- Holds the heading of a robot's wrist shaft while the arm reaches. Play at its teeth would turn the wafer.
- Datum: the underside of the shaft's lower bearing; depths count downward.
- Shaft: 25 mm diameter, with a 2 x 2 x 6 mm key centred at 4 mm. A round nut M25 x 1, 33 mm across and 4 mm high, clamps the pulley from 8 to 12 mm.
- Bearing: inner ring 28.8 mm across. Round it, a boss 45 mm across belongs to the arm, ends at the datum and turns against the pulley.
- Belt: HTD 3M, 9 mm wide, centred at 7 mm. The other pulley has 34 teeth and a flange below the belt; this one turns half as far.
- Lines in a 6 mm bundle pass below, over a floor at 22.5 mm.
- Room: 35.5 mm of radius.
- Load: 27 N m in a crash.
- 150 a year, for clean air.

Half the turn of a 34-tooth pulley takes 68 teeth, 64.2 mm over the tips. In a crash the belt then pulls with 27 / 0.0325 = 830 N.

The lines have to pass underneath, so the pulley must not grow downward. I sink the nut into a recess 4 mm deep, and both end 12 mm below the bearing, with 10.5 mm left above the floor. The recess is 42 mm across, which leaves 4.5 mm round the nut for its spanner.

The key alone doesn't hold a crash. It gets 27 / 0.0125 = 2160 N, and between its round ends only 0.8 x 4 mm of its side bears on the pulley: 675 MPa, where 7075-T6 yields at about 500. The keyway would widen and the wafer would turn. So the nut has to hold the pulley by friction, and I specify 30 N m on it, with thread locker so that a crash can't unwind it. That clamps with about 7 kN, and the pulley's two clamped faces then hold 2 x 0.15 x 7000 x 0.0135 = 28 N m. That is barely more than 27, but the key backs it up: if the faces held only 14 N m, the key would take the other 13 at 325 MPa, which the keyway bears.

On top, a nose 28.5 mm across and 1 mm high presses on the bearing's inner ring only. It keeps the rest of the pulley 1 mm clear of the arm's boss.

The only flange is above the teeth, 67 mm across, and fits the 71 mm room. The other pulley's flange guards the belt's lower edge. The grooves have no gap, since play here would reach the wafer.

It is turned from 7075, grooved and broached for the key, then hard anodised so that the teeth keep their shape.

CAD program (CadQuery, mm):

```python
"""Wrist pulley. z = 0 is its lower face, 12 mm below the bearing, and +z points up to the bearing. WRIST_FOOT and WRIST_BEARING_Z are heights over the arm's underside."""

import math
import cadquery as cq

BEARING_BORE, BEARING_RING = 25, 28.8  # 6805; ring is the outside of its inner ring
WRIST_NUT_HIGH = 4  # M25 x 1, tightened to 30 N m with thread locker: its friction holds the pulley in a crash
KEY_SMALL = (2, 6, 1.2)
HTD = (0.38, 0.9, 1.25)  # pitch line over the tips, radius of the belt's teeth, groove depth
SLIP = 0.02
BELT_FLANGE_OVER = 3
WRIST_FOOT = 13
WRIST_BEARING_Z = 25
WRIST_NUT_ROOM = 42

pitch, teeth, width = 3, 68, 10
over, groove, depth = HTD
tip = round(pitch * teeth / math.pi - 2 * over, 2)
top = WRIST_BEARING_Z - WRIST_FOOT
abutment = round(BEARING_RING - 0.3, 1)  # a shoulder that bears on the inner ring only
keyway_top = BEARING_BORE / 2 - KEY_SMALL[2] + KEY_SMALL[0] + 0.2

body = (
    cq.Workplane("XY")
    .circle(tip / 2)
    .extrude(width)
    .faces(">Z")
    .workplane()
    .circle(round(tip + BELT_FLANGE_OVER) / 2)
    .extrude(1)
    .faces(">Z")
    .workplane()
    .circle(abutment / 2)
    .extrude(top - width - 1)
)

nut_room = cq.Workplane("XY").circle(WRIST_NUT_ROOM / 2).extrude(WRIST_NUT_HIGH)
bore = cq.Workplane("XY").circle((BEARING_BORE + SLIP) / 2).extrude(top)
keyway = cq.Workplane("XY").box(keyway_top, KEY_SMALL[0], top, centered=(False, True, False))

grooves = (
    cq.Workplane("XY")
    .polarArray(tip / 2, 180 / teeth, 360, teeth)
    .slot2D(2 * depth, 2 * groove)
    .extrude(width)
)

result = body.cut(nut_room).cut(bore).cut(keyway).cut(grooves)
```
